At the shoulder of a robot arm, a yoke swings 45° either way about a yaw axis, and this piece must stop it hard at 47°. All sizes count from the joint's centre. The yoke's arch has its inner face at 74 mm and an 18 mm through bore; nothing may stand out beyond 85 mm. On each side the stop can meet the rim of a cover, a cylinder 76 mm across about the pitch axis, from 53 to 57 mm along it. That axis lies square to the arch's bore at mid-travel. The drives can push with 114 Nm, or 2.1 kN at a lever of 55 mm. Five are needed a year.

One piece can serve both ends if it is round, so this is a cone turned from 7075. At 47° of yaw the bore's axis stands 43° from the cover's axis. A cone with a half angle of 43° therefore lies along the rim in a line instead of touching it at a point. It grows from 14.5 mm at its tip, 63.5 mm from the centre, to 32.2 mm near the arch, and touches over about 4 mm of the rim.

The contact force points partly toward the arch, so a hit drives the stop home. The 32.2 mm foot bears on the arch's inner face and takes that share. An 18.06 mm shank, 9 mm long, is pressed into the bore and takes the sideways share. It ends 2 mm inside the bore's outer end, so nothing stands out.

CAD program (CadQuery, mm):

```python
"""Yaw stop."""

import math
import cadquery as cq

LIMITS = {"base roll": (-160, 160), "shoulder pitch": (-45, 45), "shoulder yaw": (-45, 45), "elbow pitch": (-45, 135),
          "elbow roll": (-160, 160), "wrist pitch": (-45, 120), "wrist roll": (-160, 160)}
OVERRUN = 2  # degrees from the controller's limit to the end stop
SHOULDER_STOP = LIMITS["shoulder pitch"][1] + OVERRUN
LEAD = 0.3  # lead-in chamfer
REDUCER_OD = 70  # the shoulder's, size 20
YAW_STOP_TIP, YAW_STOP_SEAT = 63.5, 18
YOKE_T = 9
YOKE_ARCH = 74
YOKE_TOP = YOKE_ARCH + YOKE_T


def polar(radius, angle):
    return radius * math.cos(math.radians(angle)), radius * math.sin(math.radians(angle))


def make_yaw_stop():
    """A cone under the yoke's arch. At either end of the yaw it lies flat on the rim of a reducer's cover."""
    rim, (cos, sin) = REDUCER_OD / 2 + 3, polar(1, SHOULDER_STOP)
    tip, foot = (2 * (z * cos - rim) / sin for z in (YAW_STOP_TIP, YOKE_ARCH - 1))
    seat = YAW_STOP_SEAT + 0.06
    return (
        cq.Workplane("XZ")
        .polyline([
            (0, YAW_STOP_TIP),
            (tip / 2, YAW_STOP_TIP),
            (foot / 2, YOKE_ARCH - 1),
            (foot / 2, YOKE_ARCH - LEAD),
            (foot / 2 - LEAD, YOKE_ARCH),
            (seat / 2, YOKE_ARCH),
            (seat / 2, YOKE_TOP - LEAD),
            (seat / 2 - LEAD, YOKE_TOP),
            (0, YOKE_TOP),
        ])
        .close()
        .revolve(360, (0, 0, 0), (0, 1, 0))
    )


result = make_yaw_stop()
```
